A crank turns the square beam of a slab lifter. Its upper half sits on the beam; this part closes the clamp from below.

1. The beam is 50 mm square with 7 mm corner radii.
2. Four M10 cap screws come up from below into the upper half, at 30 mm either side of the middle along the beam and 35 mm either side across it. Together they pull with 100 kN.
3. The crank's two plates leave 94 mm between them along the beam.
4. The joint passes up to 1.75 kN m without rocking on the beam.
5. Splash water; 300 a year.

The clamp must not rock. Between its rounded corners the beam offers a flat 36 mm wide, so 100 kN resists 100 kN x 18 mm = 1.8 kN m before the cap tips over an edge, more than the 1.75 asked.

A flat plate does this. As it bends, the load moves to the edges of the flat, 17 mm inside the screws. That gives 50 kN x 17 mm = 850 N m on a section 90 mm long and 16 mm thick, or 221 MPa. S355 carries that, and a thinner plate would soon come near its yield.

I laser cut it 90 x 90 mm with 8 mm corners, which leaves 2 mm to each crank plate. The four holes are 11 mm. They pass the beam's sides by 4.5 mm, so the screws never touch it. The plate is powder coated, with the clamping faces masked.

The model, in OpenSCAD:

```openscad
// Crank cap.

$fn = 96;

CLEAR_M10 = 11;
CRANK_HUB_R = 8;
CLAMP_W = 90;
CLAMP_T = 16;
CLAMP_CAP_L = 90;
CLAMP_SCREWS = [for (s = [-1, 1], t = [-1, 1]) [s * 30, t * 35]];  // four M10 at 45 N m squeeze the beam with 100 kN
eps = 0.01;

module rounded_rectangle(l, w, r) {
    offset(r = r)
        square([l - 2 * r, w - 2 * r], center = true);
}

difference() {
    linear_extrude(height = CLAMP_T)
        rounded_rectangle(CLAMP_CAP_L, CLAMP_W, CRANK_HUB_R);
    for (p = CLAMP_SCREWS)
        translate([p[0], p[1], -eps])
            cylinder(h = CLAMP_T + 2 * eps, d = CLEAR_M10);
}
```
